Front cover of a delivery robot's base, z 35 to 273; it must come off forward, with few screws. Datum: floor under the robot's middle, y rearward, mm. 4,000 a year; knocks of 100 N.

- Chassis plate: underside z 96, 3 thick, front edge y -234.
- Steel beam: face y -129, M4 nuts at (±58, z 232.5).
- Scanner 60 wide at (0, -166), viewing at z 220 to 245 ahead and sideways; camera 22 wide at (0, -212).
- An open door, 406 x 478 with 72 mm corners, dips inside the rim to z 252.
- Stop button: 22 mm mount, 25 tall, z 157; no accidental presses.
- Ultrasonic eyes: 14 mm, x ±12, z 202; their board's front y -233, screws x ±31.
- Speakers: sides, y -154, z 118.
- Light lenses round both corners, x 78 to 202, z 159 to 179.
- Light board behind each lens: front y -218, screws at x 98 and 158, z 148.
- Self-mating plug: (91, -218, 121), screws 30 apart.
- Rear cover at y 0: pointed tabs overlap outside (z 64, 208), laps inside (z 74 to 198).

Everything follows from sliding it on from the front. The mould opens the same way, so the lens windows, button well and sensor holes need no slides; only the speaker holes in the sides do. I choose PC-ABS, 3 mm thick, for the knocks.

Two lugs slide under the chassis plate until their shoulders meet its edge. That holds the bottom without screws. The top is held by two M4 screws at the back of the scanner's slot, out of sight.

The slot runs across the full width, with its back wall at y -132, behind the scanner's axis, so the view is more than half a circle. Its floor and back are notched open, or the scanner and camera would block the shell on its way.

The stop button sits in a well 24 mm deep and stands 1 mm proud: easy to press, hard to catch. The rim passes 2 mm outside the open door. At the side seam the edge is recessed outside for the tabs and inside for the laps, so it can't step either way.

CAD program (CadQuery, mm):

```python
"""Front shell."""

import math
import cadquery as cq

SIDES = (-1, 1)
RIGHT = (1, 0, 0)
REAR = (0, 1, 0)
FRONT = (0, -1, 0)
FAR = 300  # beyond the footprint, for cuts that run right through
WALL = 3
RIB = 1.6
DRAFT_ANGLE = 0.6
DRAFT = math.tan(math.radians(DRAFT_ANGLE))
SEAM = 0.5
BOSS_D, PILOT_D = 6.4, 2.3  # for 2.9 thread-forming screws
HALF_D = 239
CORNER_R = 72
CORNER_Y = HALF_D - CORNER_R
BASE_R, SKIRT_Z, BAND_Z = 76, 35, 273
BASE_HALF_W, BASE_HALF_D = 209, 244
CREASE_Z0, CREASE_Z1, CREASE_BEVEL, CREASE_DEPTH = 98, 186, 5, 2.5
CREASE_X0, CREASE_X1 = 30, 85  # the V between the lights, at its foot and at its top
SKIRT_ROWS = ((SKIRT_Z, 210, 245), (40, 210, 245), (42, BASE_HALF_W, BASE_HALF_D))  # the bead round the foot
BAND_HALF_W = 209.8  # the open upper door passes inside the band with 2 all round
BAND_ROWS = ((222, BASE_HALF_W, BASE_HALF_D), (251, BAND_HALF_W, BASE_HALF_D), (BAND_Z, BAND_HALF_W, BASE_HALF_D))
FRONT_ROWS = (
    *SKIRT_ROWS,
    (CREASE_Z0, BASE_HALF_W, BASE_HALF_D),
    (CREASE_Z1 - CREASE_BEVEL, BASE_HALF_W, BASE_HALF_D - CREASE_DEPTH),
    (CREASE_Z1, BASE_HALF_W, BASE_HALF_D),
    *BAND_ROWS,
)
SLOT_Y, SLOT_Z0, SLOT_Z1 = -132, 220, 245  # its back wall, and its floor and ceiling there
SLOT_LIP_R = 2
TONGUE_ZS, TONGUE_L, TONGUE_H = (64, 208), 20, 14
LAP_ZS, LAP_L, LAP_T, LAP_PLAY = (74, 198), 8, 1.4, 0.2
BUTTON_Z, WELL_D, WELL_FLOOR_D, WELL_DEPTH, BUTTON_HOLE_D = 157, 55, 44, 24, 22.3  # IEC 60947-5-1 22 mm panel hole
WELL_BEVEL, SONAR_BEVEL, BEZEL_W, BEZEL_DEPTH = 2, 1.2, 1.5, 0.7
SONAR_Z, SONAR_PITCH, SONAR_D, SONAR_OVAL = 202, 24, 14, (48, 22)
LIGHT_X0, LIGHT_X1, LIGHT_Z0, LIGHT_Z1 = 78, 202, 159, 179
LIGHT_RADII = (3, 9, 3, 16)  # its corners, from the inner foot outward and round
GRILLE_Y, GRILLE_Z, GRILLE_D, GRILLE_PITCH, GRILLE_HOLE_D = -154, 118, 46, 5, 2
LIDAR_Y, LIDAR_W, LIDAR_H = -166, 60, 53
CAMERA_Y = -212
CAMERA_W = 22
CAMERA_D = 14
LUG_X, LUG_Y, LUG_W = 100, 222, 20
PLUG_X, PLUG_Y, PLUG_Z, PLUG_PITCH = 91, -218, 121, 30  # each shell plugs in by itself as it slides home
EAR_T = 3
THICK = 3
CLEAR = {3: 3.4, 4: 4.5, 5: 5.5, 6: 6.6}  # ISO 273 medium
LEDGE_Z = 96
LEDGE_HALF_D = 234
DECK_Z = 186
DECK_T = 4
DECK_TOP = DECK_Z + DECK_T
BOARD_T = 1.6
LIGHT_PITCH = 60
LIGHT_HOLE_DROP = 13
LIGHT_BOARD_AT = (128, -218, 161)


def both(points, way):
    """Screws on the right side, and their mirror images on the left."""
    return [((s * x, y, z), (s * way[0], way[1], way[2])) for s in SIDES for x, y, z in points]


PLUG_SCREWS = [((PLUG_X, PLUG_Y + EAR_T, PLUG_Z + k * PLUG_PITCH / 2), REAR) for k in SIDES]
SONAR_SCREW_X = 31
SLOT_SCREW_X = 58
SLOT_SCREWS = both([(SLOT_SCREW_X, SLOT_Y, (SLOT_Z0 + SLOT_Z1) / 2)], FRONT)
LIGHT_SCREWS = both(
    [(LIGHT_BOARD_AT[0] + e * LIGHT_PITCH / 2, LIGHT_BOARD_AT[1] + BOARD_T, LIGHT_BOARD_AT[2] - LIGHT_HOLE_DROP) for e in SIDES],
    REAR,
)
SONAR_Y = -233  # front of its board
SONAR_SCREWS = both([(SONAR_SCREW_X, SONAR_Y + BOARD_T, SONAR_Z)], REAR)


def mirrored(half):
    """The right half of an outline, and its mirror image on the left."""
    return [*half, *[(-x, y) for x, y in half[::-1]]]


def polygon(points):
    """A sketch of a closed polygon."""
    return cq.Sketch().polygon([*points, points[0]])


def holes(screws, d, depth=12):
    """A hole under each screw of a pattern."""
    return cq.Compound.makeCompound(
        [cq.Solid.makeCylinder(d / 2, depth, cq.Vector(at), cq.Vector(way) * -1) for at, way in screws]
    )


def pilot(at, way, length):
    """The drafted core pin of a hole for a thread-forming screw, which has its size 5 mm in."""
    return cq.Solid.makeCone(PILOT_D / 2 + 5 * DRAFT, PILOT_D / 2 - (length - 5) * DRAFT, length, at, way)


def bosses(body, screws, grip, within, room, length=40):
    """Cored screw bosses that begin grip under each head and run into the wall; their holes end 0.6 deep in it."""
    for at, way in screws:
        start = cq.Vector(at) - cq.Vector(way) * grip
        inward = cq.Vector(way) * -1
        boss = cq.Solid.makeCone(BOSS_D / 2, BOSS_D / 2 + length * DRAFT, length, start, inward)
        body = body.union(cq.Workplane(obj=boss).intersect(within))
        body = body.cut(cq.Workplane(obj=pilot(start, inward, length)).intersect(room))
    return body


def base_loft(inset=0):
    """The front half of the base, with draft from the side seam. With an inset it runs past the open sides."""
    rows = list(FRONT_ROWS)
    if inset:
        rows = [(SKIRT_Z - 60, *rows[0][1:]), *rows[1:], (BAND_Z + 60, *rows[-1][1:])]
        # the last row of the band is carried on upward
        del rows[-2]
    plans = []
    for z, half_w, half_d in rows:
        half = [(half_w - inset - y * DRAFT, -y) for y in (half_d - inset, -30 if inset else SEAM / 2)]
        plan = polygon(mirrored(half)).vertices("<Y").fillet(BASE_R - inset)
        plans.append(plan.moved(cq.Location((0, 0, z))))
    return cq.Workplane("XY").placeSketch(*plans).loft(ruled=True)


def base_body(inset=0):
    """That half with its scanner slot, the raised V and the well of the stop button."""
    y, spread = SLOT_Y + inset, (FAR - abs(SLOT_Y)) * DRAFT + inset
    gap = (
        polygon([(-FAR, SLOT_Z1 + spread), (-FAR, SLOT_Z0 - spread), (y, SLOT_Z0 - inset), (y, SLOT_Z1 + inset)])
        .vertices(">X")
        .fillet(2 + inset)
    )
    body = base_loft(inset).cut(cq.Workplane("YZ", origin=(-FAR, 0, 0)).placeSketch(gap).extrude(2 * FAR))
    if not inset:
        mouth = cq.selectors.BoxSelector((-FAR, -FAR, SLOT_Z0 - 3), (FAR, SLOT_Y + 1, SLOT_Z1 + 3), boundingbox=True)
        body = body.edges(mouth).filter(lambda e: e.Length() < 2 * BASE_HALF_W - BASE_R).fillet(SLOT_LIP_R)

    outlines = []
    for depth in (0, CREASE_DEPTH + 1):
        wider = depth * CREASE_BEVEL / CREASE_DEPTH
        half = [(CREASE_X0 + wider, CREASE_Z0), (CREASE_X1 + wider, CREASE_Z1)]
        outlines.append(polygon(mirrored(half)).moved(cq.Location((0, 0, BASE_HALF_D - inset - depth))))
    body = body.union(cq.Workplane("XZ").placeSketch(*outlines).loft(ruled=True))

    flare = (WELL_D - WELL_FLOOR_D) / 2 / WELL_DEPTH
    floor_r = WELL_FLOOR_D / 2 + inset * (1 - flare)
    return body.cut(
        cq.Solid.makeCone(
            floor_r,
            floor_r + 2 * WELL_DEPTH * flare,
            2 * WELL_DEPTH,
            cq.Vector(0, WELL_DEPTH + inset - BASE_HALF_D, BUTTON_Z),
            cq.Vector(FRONT),
        )
    )


def light_window(side, grow=0):
    """The outline of a light strip, run through the front corner along y, with draft."""
    outlines = []
    for y in (BASE_HALF_D + 2, CORNER_Y):
        out = grow + (BASE_HALF_D - y) * DRAFT
        corners = [
            (side * (LIGHT_X0 - 1.8 * out), LIGHT_Z0 - out),
            (side * (LIGHT_X1 - 4 + out), LIGHT_Z0 - out),
            (side * (LIGHT_X1 + out), LIGHT_Z1 + out),
            (side * (LIGHT_X0 + 12 - 0.6 * out), LIGHT_Z1 + out),
        ]
        outline = polygon(corners[::side])
        for (x, z), r in zip(corners, LIGHT_RADII):
            outline = outline.reset().vertices(cq.selectors.NearestToPointSelector((x, z, 0))).fillet(r + out)
        outlines.append(outline.reset().moved(cq.Location((0, 0, y))))
    return cq.Workplane("XZ").placeSketch(*outlines).loft(ruled=True)


def tongues(grow=0):
    """The outline of the pointed tabs at the side seam."""
    tabs = cq.Workplane("YZ", origin=(-FAR, 0, 0))
    for z in TONGUE_ZS:
        tabs = tabs.polyline(
            [
                (1, z - TONGUE_H / 2 - grow),
                (1, z + TONGUE_H / 2 + grow),
                (-TONGUE_L - grow, z + 2 + grow),
                (-TONGUE_L - grow, z - 2 - grow),
            ]
        ).close()
    return tabs.extrude(2 * FAR)


def side_wall(outer, inner, length, z0=0, z1=BAND_Z):
    """A layer of both side walls, between two depths under their outside, that runs forward from the seam and thins with draft."""
    layer = cq.Workplane("XY", origin=(0, 0, z0))
    corners = [(outer, 1), (inner, 1), (inner - length * DRAFT, -length), (outer + length * DRAFT, -length)]
    for s in SIDES:
        layer = layer.polyline([(s * (BASE_HALF_W - depth), y) for depth, y in corners]).close()
    return layer.extrude(z1 - z0)


def seam_rebate():
    """The room inside the front shell's edge for the rear shell's lap."""
    return side_wall(LAP_T, 2 * WALL, LAP_L + SEAM, LAP_ZS[0] - SEAM, LAP_ZS[1] + SEAM)


def scanner_notch():
    """Lets the front shell slide on past the lidar and the camera."""
    step = LIDAR_Y - LIDAR_W / 2 - 1
    half = [
        (CAMERA_W / 2 + 1, CAMERA_Y - CAMERA_D / 2 - 1),
        (CAMERA_W / 2 + 1.5, step),
        (LIDAR_W / 2 + 1, step),
        (LIDAR_W / 2 + 2, SLOT_Y + 2 * WALL),
    ]
    return (
        cq.Workplane("XY", origin=(0, 0, SLOT_Z0 - 2 * WALL))
        .polyline(mirrored(half))
        .close()
        .extrude(DECK_TOP + LIDAR_H + 1 - SLOT_Z0 + 2 * WALL)
    )


def grille():
    """The holes in front of both speakers."""
    spots = [((i + j % 2 / 2) * GRILLE_PITCH, j * GRILLE_PITCH * math.sin(math.radians(60))) for i in range(-5, 6) for j in range(-5, 6)]
    return both([(BASE_HALF_W, GRILLE_Y + y, GRILLE_Z + z) for y, z in spots if math.hypot(y, z) <= GRILLE_D / 2 + 0.1], RIGHT)


def shell_fixings(body, within, room):
    """Two lugs that slide under the chassis ledge until their shoulders meet its edge, and holes for two level screws at the back of the slot."""
    root = BASE_HALF_D - WALL + 1
    for s in SIDES:
        for (w, h), z, tip in (
            ((LUG_W, WALL), LEDGE_Z - WALL / 2, LUG_Y),
            ((RIB + 0.4, 2 * THICK), LEDGE_Z + 1, LEDGE_HALF_D + LAP_PLAY),
        ):
            lug = cq.Workplane("ZX", origin=(s * LUG_X, -root, z)).rect(h, w).extrude(root - tip, taper=DRAFT_ANGLE)
            body = body.union(lug)
    body = body.cut(holes(SLOT_SCREWS, CLEAR[4]))
    return bosses(body, PLUG_SCREWS, EAR_T, within, room)


shell = base_body().cut(base_body(WALL))
for s in SIDES:
    shell = shell.cut(light_window(s))
for s in SIDES:
    shell = shell.cut(light_window(s, BEZEL_W).cut(base_loft(BEZEL_DEPTH)))
shell = shell.cut(tongues(SEAM).intersect(side_wall(-WALL, LAP_T + 2 * LAP_PLAY, 2 * TONGUE_L)))
shell = shell.cut(seam_rebate())
shell = shell.cut(scanner_notch())
shell = shell.cut(cq.Workplane("XZ", origin=(0, -BASE_HALF_D, SONAR_Z)).slot2D(*SONAR_OVAL).extrude(-0.6))
shell = shell.cut(holes(both([(SONAR_PITCH / 2, -BASE_HALF_D, SONAR_Z)], FRONT), SONAR_D + 0.4))
shell = shell.cut(holes([((0, WELL_DEPTH - BASE_HALF_D, BUTTON_Z), FRONT)], BUTTON_HOLE_D))
for x, z, d, bevel in (
    (0, BUTTON_Z, WELL_D, WELL_BEVEL),
    *[(s * SONAR_PITCH / 2, SONAR_Z, SONAR_D + 1.6, SONAR_BEVEL) for s in SIDES],
):
    shell = shell.cut(
        cq.Solid.makeCone(
            d / 2 - bevel, d / 2 + 3 * bevel, 4 * bevel, cq.Vector(x, 2 * bevel - BASE_HALF_D, z), cq.Vector(FRONT)
        )
    )
shell = shell.cut(holes(grille(), GRILLE_HOLE_D, 8))
within, room = base_loft(WALL / 2), base_loft(WALL - 0.6)
shell = bosses(shell, LIGHT_SCREWS + SONAR_SCREWS, BOARD_T, within, room)
shell = shell_fixings(shell, within, room)

result = shell
```
